- Four of these hold a removable pump head on its bath. Users undo them by hand for cleaning, so 8,000 are needed a year.
- Datum: top of the head's base plate, on the screw's axis; heights in mm.
- The plate's hole is 4.5 wide. Below it lie plate, gasket, frame, deck and tank flange, 9.2 in all once the gasket is squeezed and 10.2 before.
- A stainless M4 × 0.7 nut, 3.5 thick, is welded under the flange. The space below it is free down to −20.
- The gasket pushes back with about 95 N per screw (estimate).
- The head's housing overhangs from 27 up, and its side is 9 from the axis.
- Splashes and vapour of hot water or glycol.

Fingers must squeeze the gasket, so the load sets the head's size. At 95 N an M4 thread needs about 0.2 × 95 × 4 = 76 N mm, or 15 N at the rim of a 10 mm head. A knurl gives that grip. The head is 16 mm high, so fingers can hold it below the overhanging housing, and a 3 mm cross hole takes a bar if a screw has stuck.

The shank is 14 mm long. Before the gasket is squeezed its tip already reaches through the nut, and when tight it stands out by 1.3 mm.

Under the head a 7 mm neck bears on the plate and covers the 4.5 mm hole with 1.25 mm all round. A relief 3 mm across lets the thread run out below it; there the pull makes 95 / 7.1 = 13 MPa.

I turn it from 303. It resists the vapour, cuts freely, and seizes less readily in a stainless nut than 304 does.

The part in FreeCAD (millimetres):

```python
"""Thumbscrew. Its head is drilled for a tommy bar; the knurl round it is not drawn, but must be made."""

import FreeCAD as App
import Part
from FreeCAD import Vector

THUMB_D, THUMB_L, THUMB_R, THUMB_NECK, THUMB_H, THUMB_HOLE = 4, 14, 5, 3.5, 16, (3, 12)
THUMB_SHANK = [(1.5, -THUMB_L), (THUMB_D / 2, 0.5 - THUMB_L), (THUMB_D / 2, 0), (THUMB_NECK, 0), (THUMB_NECK, THUMB_NECK), (THUMB_R - 0.3, THUMB_NECK), (THUMB_R, THUMB_NECK + 0.3)]
THUMB_CROWN, THUMB_WAIST = [(THUMB_R - 0.6, THUMB_H), (THUMB_R, THUMB_H - 0.6)], (1.5, -2, 0)


def turned(*points):
    """Revolves a profile of (radius, z) about z."""
    corners = [Vector(r, 0, z) for r, z in points]
    face = Part.Face(Part.makePolygon(corners + corners[:1]))
    return face.revolve(Vector(0, 0, 0), Vector(0, 0, 1), 360)


def groove(shape, r, z0, z1):
    """Turns an outside groove down to r."""
    return shape.cut(turned((r, z0), (r + 10, z0), (r + 10, z1), (r, z1)))


screw = turned((0, -THUMB_L), *THUMB_SHANK, *THUMB_CROWN[::-1], (0, THUMB_H))
screw = groove(screw, *THUMB_WAIST)  # thread relief

# The drill runs 1 mm past the head on both sides
hole_d, hole_z = THUMB_HOLE
drill = Part.makeCylinder(hole_d / 2, 2 * THUMB_R + 2, Vector(0, -THUMB_R - 1, hole_z), Vector(0, 1, 0))
screw = screw.cut(drill)

result = screw.removeSplitter()
Part.show(result)
```
